The hub ties a wafer cassette handler to the lift shaft of a vacuum load lock, and lets the fitter level it by ±0.5° and lock it. Take the centre of its top face as datum, with Y toward the robot.

**Above:** an aluminium floor, 12 thick, lies 2 over the top face. It has a 20.5 hole on the shaft's axis, three 6.6 holes at radius 82, at 90°, 210° and 330° from X, and two 4.2 dowel holes at radius 80.5, on the X line.

**Below:** the shaft is 44 in diameter, with a 90° conical nose and a flat 20.5 from its axis, facing +Y. A steel bar 77 long, 20 high and 18.5 thick clamps on that flat. It has two 3/8-16 threads, 60 apart.

**Load:** 25 kg in all. With the cassette tilted out, 15 kg hangs 0.42 m off the axis: 62 N m.

Conditions are 1e-5 mbar and 15 to 60 °C, with no trapped gas. Yearly need: 150.

Most of this part is round about the shaft's axis, so it is turned, from 6061-T6, and then milled and drilled. It is nickel plated, with the socket masked so that plating takes none of its 0.06 play.

The socket is 44.06 in diameter and 30 deep. It ends in a 90° cone that sits on the shaft's nose and fixes the height. A 20.5 hole above the cone lets gas out.

The boss is cut away 20 from the axis, so the clamp bar meets the shaft's flat 0.5 before it could meet the hub. The clamp screws pass on either side of the shaft, with 2.8 of wall left beside the socket. Their 14.3 heads reach out to 37.15, so the seats are cut in to 21.5 behind the axis, where the boss reaches 37.2 to each side and the whole of each head bears. Seats 8 shallower, at 29.5, would find only 31.3 of boss, and little more than half of each head would bear. Screws 63.5 long on 3.2 washers end 0.2 inside the bar.

The disc is 175 across and 10 thick. Three 1/4-28 jack threads at radius 80.5 push the floor up, each about 11 from an M6 thread that pulls it down, so the two forces nearly oppose and bend the disc little. Levelling by 0.5° takes at most 175 × tan 0.5° = 1.53 of the 2 gap.

CAD program (FreeCAD, mm):

```python
"""Hub. Levelling disc and shaft clamp; origin in the middle of the top face, toward the floor."""

import math

import FreeCAD as App
import Part
from FreeCAD import Vector

JACK_D = 6.35
CLAMP_D = 9.525
CLEAR = {3: 3.4, 4: 4.5, 5: 5.5, 6: 6.6, CLAMP_D: 10.3}
TIGHT = 0.02  # comes off a dowel's hole
EDGE = 0.5
DISC_D, DISC_T = 175, 10
BOSS_D, HUB_H, BOSS_FILLET = 86, 43, 3  # height
LIFT_SHAFT_D, LIFT_SHAFT_FLAT = 44, 20.5
SOCKET_D = LIFT_SHAFT_D + 0.06  # slides onto the shaft; masked from the nickel
SOCKET_DEPTH = 30  # to the 90 degree cone that sits on the shaft's nose
CLAMP_NIP = 0.5  # the bar meets the flat so far before it meets the hub
CLAMP_H = 20
CLAMP_SCREW_X, CLAMP_SEAT_Y, CLAMP_SEAT_D = 30, -21.5, 15  # so deep that the boss is as wide as the heads reach
PULL_R, PULL_ANGLE, PULL_SINK_D = 82, 90, 8
JACK_R, JACK_ANGLE = 80.5, 82.5
HUB_DOWEL_X, DOWEL_D = 80.5, 4
CENTRE_HOLE_D = 20.5
CLAMP_Y, CLAMP_Z = LIFT_SHAFT_FLAT - CLAMP_NIP, -HUB_H + CLAMP_H / 2
SIDES = (-1, 1)  # left, right
Y, Z = Vector(0, 1, 0), Vector(0, 0, 1)


def polar(radius, count, start=0):
    """Points evenly spaced on a circle, on the underside of the disc."""
    angles = [math.radians(start + i * 360 / count) for i in range(count)]
    return [Vector(radius * math.cos(a), radius * math.sin(a), -DISC_T) for a in angles]


def hole(d, at):
    """A drill through the disc."""
    return Part.makeCylinder(d / 2, DISC_T + 2, at - Z, Z)


def countersink(d, at):
    """A 90 degree cone, up into the disc."""
    return Part.makeCone(d / 2, 0, d / 2, at, Z)


r_hole, r_bore, r_boss, r_disc = CENTRE_HOLE_D / 2, SOCKET_D / 2, BOSS_D / 2, DISC_D / 2
socket = [
    (r_bore + EDGE, -HUB_H),
    (r_bore, -HUB_H + EDGE),
    (r_bore, SOCKET_DEPTH - HUB_H),
    (r_hole, SOCKET_DEPTH - HUB_H + r_bore - r_hole),
    (r_hole, 0),
]
boss = [(r_boss, -DISC_T - BOSS_FILLET), (r_boss, -HUB_H + EDGE), (r_boss - EDGE, -HUB_H)]
disc = [
    (r_disc - EDGE, 0),
    (r_disc, -EDGE),
    (r_disc, -DISC_T + EDGE),
    (r_disc - EDGE, -DISC_T),
    (r_boss + BOSS_FILLET, -DISC_T),
]
points = [Vector(r, 0, z) for r, z in boss + socket + disc]
inset = BOSS_FILLET * (1 - math.sqrt(0.5))
fillet = Part.Arc(points[-1], Vector(r_boss + inset, 0, -DISC_T - inset), points[0]).toShape()
profile = Part.Wire(Part.makePolygon(points).Edges + [fillet])
hub = Part.Face(profile).revolve(Vector(0, 0, 0), Z, 360)

hub = hub.cut(Part.makeBox(2 * r_boss, r_disc - CLAMP_Y, CLAMP_H + EDGE, Vector(-r_boss, CLAMP_Y, -HUB_H)))

tools = []
for s in SIDES:
    x = s * CLAMP_SCREW_X
    tools.append(Part.makeCylinder(CLEAR[CLAMP_D] / 2, 2 * r_boss, Vector(x, -r_boss, CLAMP_Z), Y))
    tools.append(Part.makeCylinder(CLAMP_SEAT_D / 2, r_boss, Vector(x, CLAMP_SEAT_Y - r_boss, CLAMP_Z), Y))
for at in polar(JACK_R, 3, JACK_ANGLE):
    tools.append(hole(JACK_D, at))
for at in polar(PULL_R, 3, PULL_ANGLE):
    tools += [hole(6, at), countersink(PULL_SINK_D, at)]
for at in polar(HUB_DOWEL_X, 2):
    tools += [hole(DOWEL_D - TIGHT, at), countersink(DOWEL_D + 1, at)]
for tool in tools:
    hub = hub.cut(tool)

result = hub
Part.show(result)
```
